Floor of a servo's greased gear chamber; 20,000 a year. Datum: plan centre, motor mounting face z 0. Sizes in mm.

- Plan 40.3 x 20.2, corners R1.5. Case below ends at z −0.8: rim 0.65 thick, recessed 0.6 inside. Cover above starts at z 2.6, wall 1.1.
- Case screws: 2 mm, x ±7.65, y ±17.7. The cover's posts round them come down to z 2.6 and reach 2.0 inward of the screws' axes.
- Motor, y −9.2: nose 5 x 1, M1.6 threads at x ±5.5, pinion to z 2.95.
- Centre pin, y −0.95: bush 3.6 x 1.3, flange seated at z 1.4. A 13.86 wheel above it meets the motor pinion.
- Second pin, 2 mm, y −9.95: foot z 4.0, gear rests at z 6.3, inside a cup of 8.6 bore.
- Output, y 9.85: bearing 6 x 10 x 2.5 from z 3.5, 250 N sideways.
- Potentiometer below it: bush 4 x 1.5, 3 mm shaft passing up, 1.4 mm screws at x ±6.7 reaching z 3.2.

So many seats on one floor call for a moulding, and the bearing load calls for glass in it: PA6-GF30.

The floor is 1.4 thick. Over the motor pinion stands a 7.0 hood whose 5.06 bore also centres the motor's nose. It is cut open on one side, where the wheel needs a room of 7.23 radius. The second pin sits 2.3 deep in a boss on the hood's roof, since the motor shaft is almost directly below.

The bearing goes on a 5.98 spigot, bored about 3.5 for the potentiometer shaft. Its load acts 1.25 above the shoulder: 250 x 1.25 / 18.6 mm³ = 17 MPa. The floor alone would flex under that moment, so the spigot has an 8 mm foot and ribs 1.4 wide and 1.8 high that run to the rim and screw posts.

Lips above and below locate the neighbours with 0.08 play, and have 0.3 lead-ins.

The model, in build123d:

```python
"""Gear deck. Carries motor and potentiometer below, the pins and the lower bearing above.

The model's zero is the joint with the case below, 0.8 under the motor's mounting face.
Z_ sizes are heights above the servo's underside; the motor's face is at 21.1."""

from math import radians, tan
from typing import NamedTuple
from build123d import *

UP = (Align.CENTER, Align.CENTER, Align.MIN)
DOWN = (Align.CENTER, Align.CENTER, Align.MAX)
LENGTH, WIDTH, CORNER_R = 40.3, 20.2, 1.5
Z_DECK = 20.3
Z_COVER = 23.7
Y_OUTPUT = LENGTH / 2 - 10.3
INSIDE_R = 0.4
LEAD_IN, MOUTH_ANGLE = 0.3, 30  # on lips, journals and seats; the mouths of small bores flare by this angle a side
WALL = 1.5  # round the room below the floor
RIM, LIP_H, LIP_PLAY, REBATE_R = 0.65, 0.6, 0.08, 1.6  # the sections locate in each other by lips
SCREW_INSET = 2.45
SCREW_X, SCREW_Y = WIDTH / 2 - SCREW_INSET, LENGTH / 2 - SCREW_INSET
SCREW_CLEAR = 2.3
COVER_WALL = 1.1
POST_R = 2.0


class Gear(NamedTuple):
    """Involute spur teeth; the shift is in modules, the backlash comes off each tooth."""

    module: float
    teeth: int
    shift: float
    backlash: float = 0.015
    pressure: float = 20

    @property
    def pitch_d(self):
        return self.module * self.teeth

    @property
    def tip_d(self):
        return self.pitch_d + 2 * self.module * (1 + self.shift)

    @property
    def root_d(self):
        return self.tip_d - 4.5 * self.module


THINNED = 0.045  # backlash of the wheels that swell when their pinions are pressed in
LOADED_PRESSURE = 25
MOTOR_PINION, FIRST_WHEEL = Gear(0.3, 10, 0.4), Gear(0.3, 45, -0.4, THINNED)
SECOND_PINION, THIRD_WHEEL = Gear(0.4, 10, 0.25, pressure=LOADED_PRESSURE), Gear(0.4, 35, -0.25, THINNED, LOADED_PRESSURE)
THIRD_PINION, OUTPUT_WHEEL = Gear(0.4, 12, 0.3, pressure=LOADED_PRESSURE), Gear(0.4, 42, -0.3, pressure=LOADED_PRESSURE)
Y_CENTRE = Y_OUTPUT - (THIRD_PINION.pitch_d + OUTPUT_WHEEL.pitch_d) / 2
Y_SECOND = Y_CENTRE - (SECOND_PINION.pitch_d + THIRD_WHEEL.pitch_d) / 2
Y_MOTOR = Y_CENTRE - (MOTOR_PINION.pitch_d + FIRST_WHEEL.pitch_d) / 2
Z_MOTOR, DECK_T = 21.1, 1.4
Z_FLOOR = Z_MOTOR + DECK_T
DECK_LIP_H, DECK_LIP_T = 0.8, 0.8
HOOD_D, Z_HOOD_CEILING, HOOD_ROOF, HOOD_BOSS_D, Z_HOOD_TOP = 7.0, 24.35, 1.0, 3.9, 27.4
SECOND_PIN_L = 9.8
Z_PIN_TOP = 34.9
PIN_SOCKET = 2.02
PRESS = 0.03
TIP_ROOM = 0.3
BUSH_D = 3.6
Z_POT_BOSS = 24.3
POT_BOSS_D = 3.6
DECK_RIB_W, DECK_RIB_FAN, SPIGOT_FOOT_D = 1.4, 45, 8.0
WHEEL_ROOM_R = FIRST_WHEEL.tip_d / 2 + TIP_ROOM
BEARING_BORE = 6.0
BEARING_W = 2.5
SHOULDER_D = 6.6
Z_OUTPUT = 24.6
DECK_JOURNAL_D = BEARING_BORE - 0.02
MOTOR_NOSE_D = 5.0
HOOD_BORE = MOTOR_NOSE_D + 0.06
MOTOR_SCREW_X = 5.5
MOTOR_SCREW_D = 1.6
POT_EAR_X = 6.7
POT_BUSH_D = 4.0
POT_BUSH_H = 1.5
POT_SHAFT = 3.0
POT_PILOT = 1.15


def level(z, base=0.0):
    """The plane at height z, in a piece whose own zero lies at height base."""
    return Plane.XY.offset(z - base)


def corners():
    return GridLocations(2 * SCREW_X, 2 * SCREW_Y, 2, 2)


def outline(inset=0.0, radius=CORNER_R, plane=Plane.XY):
    """The body's plan, set in by inset."""
    with BuildSketch(plane) as plan:
        RectangleRounded(WIDTH - 2 * inset, LENGTH - 2 * inset, radius)
    return plan.sketch


def corner_blocks(reach, plane, inset=0.0):
    """The four corners of the plan, to reach beyond the screws' axes."""
    with BuildSketch(plane) as blocks:
        with GridLocations(WIDTH + 2 * reach, LENGTH + 2 * reach, 2, 2):
            RectangleRounded(2 * SCREW_INSET + 4 * reach, 2 * SCREW_INSET + 4 * reach, reach)
        if inset:
            RectangleRounded(WIDTH - 2 * inset, LENGTH - 2 * inset, CORNER_R, mode=Mode.INTERSECT)
    return blocks.sketch


def pocket(plan, depth, taper=0.0):
    """The room of a moulded pocket, rounded where its walls meet its floor."""
    with BuildPart() as room:
        extrude(plan, depth, taper=taper)
        fillet(room.edges().group_by(Axis.Z)[-1 if depth > 0 else 0], INSIDE_R)
    return room.part


def mouth(d):
    """The room of the lead-in to a bore that runs from z = 0 toward +z."""
    with BuildPart() as room:
        Cone(d / 2 + LEAD_IN * tan(radians(MOUTH_ANGLE)), d / 2, LEAD_IN, align=UP)
    return room.part


seat_in = COVER_WALL + LIP_PLAY
with BuildPart() as deck:
    extrude(outline(), Z_MOTOR - Z_DECK)
    extrude(outline(plane=level(Z_MOTOR, Z_DECK)), Z_COVER - Z_MOTOR)
    extrude(outline(RIM + LIP_PLAY, REBATE_R), -LIP_H)
    extrude(outline(seat_in, 0.6, level(Z_COVER, Z_DECK)), DECK_LIP_H)
    for end in (0, -1):
        chamfer(deck.edges().group_by(Axis.Z)[end], LEAD_IN)
    add(pocket(outline(seat_in + DECK_LIP_T, 0.6, level(Z_COVER + DECK_LIP_H, Z_DECK)), Z_FLOOR - Z_COVER - DECK_LIP_H), mode=Mode.SUBTRACT)
    extrude(outline(WALL, 0.6, level(Z_MOTOR, Z_DECK)), Z_DECK - LIP_H - Z_MOTOR, mode=Mode.SUBTRACT)
    extrude(corner_blocks(POST_R, level(Z_DECK - LIP_H, Z_DECK), inset=1.0), Z_MOTOR - Z_DECK + LIP_H)
    extrude(corner_blocks(POST_R, level(Z_FLOOR, Z_DECK), inset=1.0), Z_COVER - Z_FLOOR)
    # Hood over the motor pinion, open toward the first wheel; it carries the second pin
    with Locations((0, Y_MOTOR, Z_FLOOR - Z_DECK)):
        Cylinder(HOOD_D / 2, Z_HOOD_CEILING + HOOD_ROOF - Z_FLOOR, align=UP)
    with Locations((0, Y_SECOND, Z_HOOD_TOP - Z_DECK)):
        Cylinder(HOOD_BOSS_D / 2, Z_HOOD_TOP - Z_HOOD_CEILING - HOOD_ROOF, align=DOWN)
        Cylinder(PIN_SOCKET / 2, Z_HOOD_TOP - Z_PIN_TOP + SECOND_PIN_L, align=DOWN, mode=Mode.SUBTRACT)
        add(mouth(PIN_SOCKET), rotation=(180, 0, 0), mode=Mode.SUBTRACT)
    # The lower bearing's spigot stands on a wide foot; ribs tie it to the rim, the screw posts and a wall round the first wheel
    with BuildSketch(level(Z_FLOOR, Z_DECK)):
        with Locations((0, Y_OUTPUT)):
            Circle(SPIGOT_FOOT_D / 2)
            for k in (-1, 0, 1):
                Rectangle(DECK_RIB_W, LENGTH / 2, rotation=k * DECK_RIB_FAN, align=(Align.CENTER, Align.MIN))
            Rectangle(WIDTH, DECK_RIB_W)
            with GridLocations(2 * POT_EAR_X, 0, 2, 1):
                Circle(POT_BOSS_D / 2)
        with Locations((0, Y_CENTRE)):
            Circle(WHEEL_ROOM_R + DECK_RIB_W)
        with Locations((0, Y_CENTRE)):
            Rectangle(WIDTH, LENGTH, align=(Align.CENTER, Align.MAX), mode=Mode.SUBTRACT)
        RectangleRounded(WIDTH - 2 * (seat_in + LEAD_IN), LENGTH - 2 * (seat_in + LEAD_IN), 0.6, mode=Mode.INTERSECT)
    extrude(amount=Z_POT_BOSS - Z_FLOOR)
    extrude(corner_blocks(POST_R + 0.3, level(Z_COVER, Z_DECK)), DECK_LIP_H, mode=Mode.SUBTRACT)
    with Locations(level(Z_DECK - LIP_H, Z_DECK)), corners():
        Cone(SCREW_CLEAR / 2 + 0.04, SCREW_CLEAR / 2, Z_COVER - Z_DECK + LIP_H, align=UP, mode=Mode.SUBTRACT)
    with Locations((0, Y_CENTRE, Z_FLOOR - Z_DECK)):
        Cylinder(WHEEL_ROOM_R, Z_HOOD_TOP - Z_FLOOR, align=UP, mode=Mode.SUBTRACT)
    with Locations((0, Y_MOTOR, Z_MOTOR - Z_DECK)):
        Cylinder(HOOD_BORE / 2, Z_HOOD_CEILING - Z_MOTOR, align=UP, mode=Mode.SUBTRACT)
        with GridLocations(2 * MOTOR_SCREW_X, 0, 2, 1):
            Cylinder(MOTOR_SCREW_D / 2 + 0.1, DECK_T, align=UP, mode=Mode.SUBTRACT)
    with Locations((0, Y_CENTRE, Z_FLOOR - Z_DECK)):
        Cylinder((BUSH_D - PRESS) / 2, DECK_T, align=DOWN, mode=Mode.SUBTRACT)
        add(mouth(BUSH_D - PRESS), rotation=(180, 0, 0), mode=Mode.SUBTRACT)
    with Locations((0, Y_OUTPUT, Z_FLOOR - Z_DECK)):
        Cylinder(SHOULDER_D / 2, Z_OUTPUT - Z_FLOOR, align=UP)
        Cylinder(DECK_JOURNAL_D / 2, Z_OUTPUT + BEARING_W - Z_FLOOR, align=UP)
    chamfer(deck.edges().filter_by(GeomType.CIRCLE).filter_by(lambda e: abs(e.radius - DECK_JOURNAL_D / 2) < 1e-3).sort_by(Axis.Z)[-1], LEAD_IN)
    with Locations((0, Y_OUTPUT, Z_MOTOR - Z_DECK)):
        Cylinder(POT_BUSH_D / 2 + 0.03, POT_BUSH_H + 0.2, align=UP, mode=Mode.SUBTRACT)
        Cone(POT_SHAFT / 2 + 0.27, POT_SHAFT / 2 + 0.2, Z_OUTPUT + BEARING_W - Z_MOTOR, align=UP, mode=Mode.SUBTRACT)
        with GridLocations(2 * POT_EAR_X, 0, 2, 1):
            Cone(POT_PILOT / 2 + 0.015, POT_PILOT / 2 - 0.015, Z_POT_BOSS - Z_MOTOR, align=UP, mode=Mode.SUBTRACT)

result = deck.part
```
